For the control box of a spraying helicopter we need a seal between box and flat lid. The lid comes off for service and must close tight again, against spray and wash water.

- Box and lid: 180 × 64 mm outside, corners of 5 mm radius.
- The long walls are 2 mm thick. Each end wall is 6.3 mm thick and holds a rubber lead seal, level with the rim. Over the middle 37 mm the wall is cut away at the top, and the gasket has only the seal, 3 mm thick, to bear on.
- Six lid screws at x = ±85 and 0, y = ±27 from the box's centre. Each goes into a boss 8 mm across, level with the rim. On the boss, round the screw, stands a stop, 5 mm across and 1.4 mm high, on which the lid comes to rest.
- The lid is printed and only 2 mm thick, so the seal must close under light pressure.
- Yearly need: 100.

A thin printed lid would bow between its screws over solid rubber, so I use soft closed-cell foam, laser-cut from sheet. It is 2 mm thick. The stops hold the lid at 1.4 mm, so the foam is squeezed by 30% however hard someone turns the screws.

The outline follows the box. The long sides are 5 mm wide, which covers the 2 mm wall with margin for a gasket laid slightly off. The ends are 7.3 mm wide and cover the whole end wall, with the top of the lead seal in it.

The two middle screws stand on the inner edge of the 5 mm strip, where a 5 mm hole would break out. All six holes get the same round collar, 9.4 mm across, which leaves a 2.2 mm ring of foam around the stop. The boss backs the inner 1.5 mm of that ring, and there it seals.

CAD program (build123d, mm):

```python
"""Lid gasket."""

from build123d import *

BOX_L = 180
BOX_W = 64
BOX_WALL = 2
BOX_R = 5
LID_GASKET, LID_STOP = (2, 5), (5, 1.4)  # thickness and width of the foam; the stops let the screws squeeze it by 30%
SEAL_T = 3
SEAL_SQUEEZE = 0.7
SIDES = (1, -1)
LID_HOLES = [(sx * (BOX_L / 2 - BOX_R), sy * (BOX_W / 2 - BOX_R)) for sx in (1, 0, -1) for sy in SIDES]
SEAL_SLOT = SEAL_T - SEAL_SQUEEZE
SEAL_WALL = SEAL_SLOT + 2 * BOX_WALL

t, width = LID_GASKET
with BuildPart() as gasket:
    with BuildSketch():
        RectangleRounded(BOX_L, BOX_W, BOX_R)
        RectangleRounded(BOX_L - 2 * SEAL_WALL - 2, BOX_W - 2 * width, BOX_R, mode=Mode.SUBTRACT)
        with Locations(*LID_HOLES):
            Circle(BOX_R - 0.3)
            Circle(LID_STOP[0] / 2, mode=Mode.SUBTRACT)
    extrude(amount=t)

result = gasket.part
```
